Front cover for a humanoid robot's belly, 100 a year, painted. No screws may show.

Datum: the body's middle, z up from the waist joint, front toward -y.
- Chest surface to follow, as z: half width / front depth: 2: 82/72; 15: 91/88; 65: 108/99; 121: 127/104; 175: 131/106; 245: 134/107.
- The chest cover goes on after this one, from the front. At y = -104 its opening narrows upward, from half width 140.4 at z = 97 to 86.3 at its top, z = 225.4, with 18 mm corners; it widens by 1 degree toward the back. The back cover begins at y = 0.2.
- Frame face at y = -46; M3 screws come through it from behind at (±109, 127) and (±84, 63).
- A 50 mm fan draws up to 6 l/s of room air through a duct round z = 181, 96 wide and 48 high inside, whose rim ends 0.5 mm behind this cover.
- A lidar window, 37 x 5, stands at z = 89.
- A camera with lenses over 58 mm looks down through the front at z = 17.

The cover is large, curved and painted, and 100 a year is enough to repay a mould. I choose flame-retardant PC-ABS with a 2.5 mm wall. It draws straight forward and back, so the ends and bosses have 1 degree of draft.

Across its flat front it stands 3 mm proud of the chest surface, which hides small steps at the upper joint. Toward the sides this falls to nothing, so the lower ends of the slanted joints are flush, and a step can show there.

Four bosses reach back to the frame. Each takes an M3 insert in a 4 mm hole, so the screws come from behind and none shows. The bosses start 7.5 mm thick and are cored. With the draft, their own walls are still 2.3 to 2.5 mm thick at the foot, where 60 % of the cover's wall, 1.5 mm, is the usual limit: on the full wall they would leave sink marks on the painted face. So each boss has a groove round its foot, about 2 mm wide and 0.8 mm deep in the cover's inside, and its core goes as deep. That leaves 1.7 mm of wall there, and less plastic to shrink. Any sink that is left must be filled before painting.

Three slots, 95 x 6 mm, feed the fan: 1,700 mm² for 6 l/s makes 3.5 m/s. The lidar has a 38 x 6 mm slot, 0.5 mm clear all round. The camera looks out through one of 76 x 10 mm near the lower edge.

CAD program (build123d, mm):

```python
"""Belly shell. Stands a little proud of the chest. Here z counts from the floor; the waist joint, the brief's z = 0, lies at z = 955."""

import functools
import math
from build123d import *

X = Vector(1, 0, 0)
Y = Vector(0, 1, 0)
SIDES = {1: "left", -1: "right"}
FAR = 600
SEAM = 0.2
TORSO_WALL, DRAFT = 2.5, math.tan(math.radians(1))  # moulded shells
POST_D = 10
POST_FLOOR = 2
POST_WELL = 6.5
CLEAR = {2: 2.4, 3: 3.4, 4: 4.5, 5: 5.5, 6: 6.6, 8: 9}
TORSO_ROWS = [(957, 82, 72, 72, 44, 50, 46), (970, 91, 88, 82, 48, 62, 50), (1020, 108, 99, 94, 52, 82, 54), (1076, 127, 104, 100, 56, 90, 56), (1130, 131, 106, 102, 60, 92, 57),
              (1200, 134, 107, 102, 62, 92, 58), (1262, 134, 102, 98, 60, 92, 58), (1317, 134, 81, 85, 56, 90, 57), (1334, 119, 66, 72, 52, 76, 48), (1346, 88, 50, 56, 44, 54, 34)]
PLATE_Y = (38, 46)
BELLY, BELLY_PROUD = [(140, 940), (140, 1052), (86, 1180, 18)], 3
VENTS = [(55, 1243 - 13.3 * k) for k in range(4)] + [(47.5, 1149 - 13.3 * k) for k in range(3)]
VENT_H = 6
LIDAR_SLOT = (38, 1044)
CAMERA_SLOT = (76, 972)


def facing(origin, way, across=None):
    """A place whose z points along way."""
    way = Vector(way)
    return Location(Plane(origin, across or (X if abs(way.X) < 0.9 else Y), way))


def rods(places, d, z0, z1, draft=0.0):
    if draft:
        return [Solid.make_cone(d / 2, d / 2 + draft * (z1 - z0), z1 - z0, Plane(place * Pos(0, 0, z0))) for place in places]
    return [Solid.make_cylinder(d / 2, z1 - z0, Plane(place * Pos(0, 0, z0))) for place in places]


def both_sides(points):
    """A closed outline from its right half."""
    return [*points, *((-p[0], *p[1:]) for p in reversed(points) if p[0])]


def outline(plane, points):
    """A polygon; a third number rounds that corner."""
    with BuildSketch(plane) as sketch:
        with BuildLine():
            Polyline(*(p[:2] for p in points), close=True)
        make_face()
        for p in points:
            if len(p) > 2:
                fillet(sketch.vertices().sort_by_distance((*p[:2], 0))[0], p[2])
    return sketch.sketch


def slab(sketch, way, start, end, mode=Mode.ADD):
    """Extrudes a sketch that lies through the origin, from start to end along way."""
    extrude(sketch.moved(Location(way * start)), end - start, dir=way, mode=mode)


def even(rows, count):
    """Rows at even steps, on curves that pass through the given ones and never overshoot them."""
    steps = [math.hypot(b[0] - a[0], max(abs(v - u) for u, v in zip(a[1:5], b[1:5]))) for a, b in zip(rows, rows[1:])]
    rates = [[(v - u) / h for u, v in zip(a, b)] for a, b, h in zip(rows, rows[1:], steps)]
    slopes = [rates[0], *([2 * p * q / (p + q) if p * q > 0 else 0 for p, q in zip(a, b)] for a, b in zip(rates, rates[1:])), rates[-1]]
    out = []
    for i in range(count):
        s, k = i * sum(steps) / (count - 1), 0
        while k < len(steps) - 1 and s > steps[k]:
            s, k = s - steps[k], k + 1
        t, h = s / steps[k], steps[k]
        out.append([(1 + 2 * t) * (1 - t) ** 2 * a + t * (1 - t) ** 2 * h * p + t * t * (3 - 2 * t) * b + t * t * (t - 1) * h * q for a, b, p, q in zip(rows[k], rows[k + 1], slopes[k], slopes[k + 1])])
    return out


def drafted(solid, plane, low, high):
    """Its two flat ends fall away from the seam, to leave the mould."""
    with BuildPart() as part:
        add(solid)
        slab(outline(plane, both_sides([(0, low), (FAR, low + DRAFT * FAR), (FAR, high - DRAFT * FAR), (0, high)])), plane.z_dir, -FAR, 3 * FAR, Mode.INTERSECT)
    return part.part


@functools.cache
def torso_skin(wall=0.0, proud=0.0):
    """Eight facets with soft creases."""
    sections = []
    rows = even(TORSO_ROWS, 22)
    for k, (z, half, front, back, chest, blade, flank) in enumerate(rows):
        a, b = rows[max(k - 1, 0)], rows[min(k + 1, len(rows) - 1)]
        half, front, back = (v - wall * math.hypot(1, (b[i] - a[i]) / (b[0] - a[0])) for i, v in ((1, half), (2, front + proud), (3, back)))
        z -= bool(wall) * (0.5 if k == 0 else wall if k == len(rows) - 1 else 0)
        chest, blade, flank = (v - wall / 2 for v in (chest, blade, flank))
        edge = half - DRAFT * flank * math.hypot(1, (b[1] - a[1]) / (b[0] - a[0]))
        sections.append(outline(Plane.XY.offset(z), both_sides([(chest, -front, 22), (edge, -flank, 16), (half, 0), (edge, flank, 16), (blade, back, 22)])).wire())
    return drafted(Solid.make_loft(sections), Plane.YZ, TORSO_ROWS[0][0] + 0.1 - 2 * wall, TORSO_ROWS[-1][0] - 0.1 - wall)


def half_space(way, at=0.0):
    """All that lies beyond a seam."""
    return Solid.make_box(4 * FAR, 6 * FAR, FAR, Plane(facing(way * (at + SEAM), way) * Pos(-2 * FAR, -3 * FAR)))


def post_wells(posts, draft=0.0):
    return rods(posts, POST_WELL, POST_FLOOR, 100, draft)


def shell(outer, room, keep=None, posts=(), sink=0.0, draft=0.0):
    """A cover's wall, cut from the skin. Its posts stand on the frame, each with a well for its screw."""
    add(outer)
    add(room.cut(*rods(posts, POST_D, -sink, 100, draft)) if posts else room, mode=Mode.SUBTRACT)
    if keep:
        add(keep, mode=Mode.INTERSECT)
    if posts:
        add(post_wells(posts, draft), mode=Mode.SUBTRACT)
        add(rods(posts, CLEAR[3], -sink - 1, POST_FLOOR + 1), mode=Mode.SUBTRACT)


BELLY_BOSSES = [facing((s * x, -PLATE_Y[1], z), -Y) for x, z in ((109, 1082), (84, 1018)) for s in SIDES]
FOOT_GROOVE = (13, 0.8)  # round each boss's foot, against sink marks: its outside, which the draft narrows, and its depth in the wall


def front_slot(half, high, z, x=0.0):
    slab(outline(Plane.XZ, [(x + s * half, z + t * high / 2, min(half, high / 2) - 0.5) for s, t in ((-1, -1), (1, -1), (1, 1), (-1, 1))]), Y, -FAR, -55, Mode.SUBTRACT)


LIGHT_Y, BELLY_Y = -104, -112


def belly_seam(gap=0.0):
    """Widens toward the back by the draft."""
    with BuildPart() as part:
        for y in (BELLY_Y, 1):
            with BuildSketch(Plane.XZ.offset(-y)):
                add(outline(Plane.XY, both_sides(BELLY)))
                offset(amount=gap + DRAFT * (y - LIGHT_Y), kind=Kind.INTERSECTION)
        loft(ruled=True)
    return part.part


def belly_skin():
    return torso_skin(0, BELLY_PROUD) & belly_seam()


def belly_room(sunk):
    """The room inside the wall, round the bosses. At their feet it reaches out to the sunk skin."""
    with BuildPart() as part:
        add(torso_skin(TORSO_WALL, BELLY_PROUD))
        add([foot & sunk for foot in rods(BELLY_BOSSES, FOOT_GROOVE[0], 0, 60, -DRAFT)])
        add(rods(BELLY_BOSSES, 7.5, 0, 60, DRAFT), mode=Mode.SUBTRACT)
    return part.part


with BuildPart() as part:
    sunk = torso_skin(TORSO_WALL - FOOT_GROOVE[1], BELLY_PROUD)  # the floor of the grooves and of the bosses' cores
    shell(belly_skin(), belly_room(sunk), half_space(-Y))
    add(rods(BELLY_BOSSES, 4, 0, 6.5) + [pin & sunk for pin in rods(BELLY_BOSSES, 4, 6.5, 60, -DRAFT)], mode=Mode.SUBTRACT)
    for half, level in VENTS[4:]:
        front_slot(half, VENT_H, level)
    front_slot(LIDAR_SLOT[0] / 2, VENT_H, LIDAR_SLOT[1])
    front_slot(CAMERA_SLOT[0] / 2, 10, CAMERA_SLOT[1])

result = part.part
```
